Three of these gears link a 12-tooth pinion to a fixed internal ring of 60 teeth in a small reducer, which makes 3,000 a year. Module is 0.5, pressure angle 20 degrees; the pinion has a profile shift of 0.51 and the ring none. The ring's roots are 31.25 mm across and its tips 29.3 mm. Each gear turns 9.1 mm off the centreline on a needle cage, 4 mm inside, 7 mm outside and 6.7 mm long, between two flat plates 7 mm apart. The peak load is 110 N on the pin and 66 N at the pinion's teeth, at about 4,200 rpm relative to the plates, in grease and in both directions.

Half the difference between 60 and 12 would give 24 teeth. I take 23, which leaves room for the pinion's shifted, thicker teeth at the 9.1 mm centre distance; a shift of 0.28 then takes up the rest. As 23 has no factor in common with 12 or 60, the same teeth seldom meet and wear spreads.

The needles run straight on the 7 mm bore, so it has to be as hard as the teeth. That calls for 16MnCr5, hobbed, case-hardened and then ground in the bore and on the faces. The rim under the teeth is about 1.8 mm thick.

Overall width is 6.8 mm, which leaves 0.1 mm at each plate. The teeth are only 5 mm wide. At both ends a hub of 9.2 mm diameter stands 0.9 mm proud, so the gear rubs on a small radius and the teeth stay clear of the plates.

The model, in FreeCAD:

```python
"""Narrow planet."""

import FreeCAD as App
import Part
from FreeCAD import Vector
from math import acos, cos, degrees, pi, radians, sin, tan

LEAD_IN = 0.3  # chamfer at both ends of the bore and of the teeth's tips
MODULE = 0.5
PRESSURE_ANGLE = 20
NARROW_TEETH = 23
NARROW_SHIFT = 0.28
NARROW_D = 12.7
NARROW_FACE = 5
BACKLASH = 0.03
PLANET_BORE, HUB_D = 7, 9.2
NARROW_WINDOW_L = 7
SIDE_PLAY = 0.1  # at each end of a planet
NARROW_PLANET_W = NARROW_WINDOW_L - 2 * SIDE_PLAY


def polar(r, angle):
    return Vector(r * cos(radians(angle)), r * sin(radians(angle)), 0)


def half_section(*corners):
    """The half section of a round piece, from its (diameter, z) corners."""
    # on -x, where the gear has a gap, so that the seam splits no tooth
    points = [Vector(-d / 2, 0, z) for d, z in corners]
    return Part.Face(Part.makePolygon(points + points[:1]))


def root_diameter(teeth, shift):
    return MODULE * (teeth - 2.5 + 2 * shift)


def flank(teeth, shift, root_d, tip_d, thinning):
    """(radius, degrees from the tooth's middle) up an involute flank."""
    pressure = radians(PRESSURE_ANGLE)
    base_r = MODULE * teeth / 2 * cos(pressure)
    at_base = (pi / 2 + 2 * shift * tan(pressure) - thinning / MODULE) / teeth + tan(pressure) - pressure
    start = max(base_r, root_d / 2)
    radii = [start + (tip_d / 2 - start) * k / 4 for k in range(5)]
    return [(r, degrees(at_base - tan(acos(base_r / r)) + acos(base_r / r))) for r in radii]


def spline(points):
    curve = Part.BSplineCurve()
    curve.interpolate(points)
    return curve.toShape()


def gear_outline(teeth, shift, root_d, tip_d, thinning=BACKLASH):
    """A spur gear with a tooth on +x."""
    side = flank(teeth, shift, root_d, tip_d, thinning)
    (foot_r, foot), (tip_r, tip), root_r, pitch = side[0], side[-1], root_d / 2, 360 / teeth
    edges = []
    for middle in (k * pitch for k in range(teeth)):
        up = [polar(r, middle - angle) for r, angle in side]
        down = [polar(r, middle + angle) for r, angle in reversed(side)]
        if foot_r > root_r:
            edges.append(Part.makeLine(polar(root_r, middle - foot), up[0]))
        edges.append(spline(up))
        edges.append(Part.Arc(*[polar(tip_r, middle + angle) for angle in (-tip, 0, tip)]).toShape())
        edges.append(spline(down))
        if foot_r > root_r:
            edges.append(Part.makeLine(down[-1], polar(root_r, middle + foot)))
        edges.append(Part.Arc(*[polar(root_r, middle + angle) for angle in (foot, pitch / 2, pitch - foot)]).toShape())
    return Part.Face(Part.Wire(edges))


teeth = NARROW_TEETH
shift = NARROW_SHIFT
tip_d = NARROW_D
face = NARROW_FACE
width = NARROW_PLANET_W

hub = (width - face) / 2
gear = gear_outline(teeth, shift, root_diameter(teeth, shift), tip_d).extrude(Vector(0, 0, width))
blank = half_section(
    (PLANET_BORE + 2 * LEAD_IN, 0), (HUB_D, 0), (HUB_D, hub), (tip_d - 2 * LEAD_IN, hub), (tip_d + 2, hub + LEAD_IN + 1),
    (tip_d + 2, width - hub - LEAD_IN - 1), (tip_d - 2 * LEAD_IN, width - hub), (HUB_D, width - hub), (HUB_D, width),
    (PLANET_BORE + 2 * LEAD_IN, width), (PLANET_BORE, width - LEAD_IN), (PLANET_BORE, LEAD_IN),
).revolve(Vector(0, 0, 0), Vector(0, 0, 1), 360)

result = gear.common(blank)
Part.show(result)
```
